This core carries the flux of a DC contactor's coil from a 6 mm steel mounting plate to a pole face 68 mm in front of it, with a 0.1 mm brass shim between core and pole face that keeps the armature from sticking when the coil is off, and it should pass as much flux as the coil leaves room for. An M6 countersunk screw through the plate enters its rear end by 10 mm, and another through the pole face enters the front by 10.3 mm; the coil slides over it from the front and pushes on the pole face with 60 N. The winding needs 810 mm² of section over a length of 60.8 mm, may not go beyond 27.3 mm radius, and starts 2 mm outside the core's surface; 2,000 cores are needed a year, for cabinet air at 40 °C.

The core should be as thick as the winding allows. 810 mm² over 60.8 mm is 13.3 mm of winding depth. From 27.3 mm radius that leaves 14.0, and less the 2 mm under the winding, 12.0. So the diameter is 24 mm and the section 452 mm².

I turn it from mild steel bar, which conducts flux well and keeps little of it when the coil is off, and zinc plate it. Both ends are faced square at 68 mm, because any gap there beyond the shim's 0.1 mm costs pull for nothing, and have 0.5 mm chamfers so the coil slides on.

Each end has an M6 thread 12 mm deep, with the drill going 2 mm further. The screws reach about 10 mm in, so neither bottoms before it clamps. The two holes leave 40 mm of solid steel between them.

The part in FreeCAD (millimetres):

```python
"""Magnet core."""

import FreeCAD as App
import Part
from FreeCAD import Vector

PITCH = {3: 0.5, 4: 0.7, 5: 0.8, 6: 1, 8: 1.25}
COIL_L = 68
CORE_D = 24
CORE_TAP = 12


def blind_tap(body, pos, direction, d, depth):
    thread = Part.makeCylinder(d / 2, depth, pos, direction)
    drill = Part.makeCylinder((d - PITCH[d]) / 2, depth + 2 * PITCH[d], pos, direction)
    return body.cut(thread).cut(drill)


def spindle(d, length, edge=0.5):
    body = Part.makeCylinder(d / 2, length)
    rims = [e for e in body.Edges if isinstance(e.Curve, Part.Circle)]
    return body.makeChamfer(edge, rims)


part = spindle(CORE_D, COIL_L)
for z, direction in ((0, Vector(0, 0, 1)), (COIL_L, Vector(0, 0, -1))):
    part = blind_tap(part, Vector(0, 0, z), direction, 6, CORE_TAP)

result = part
Part.show(result)
```
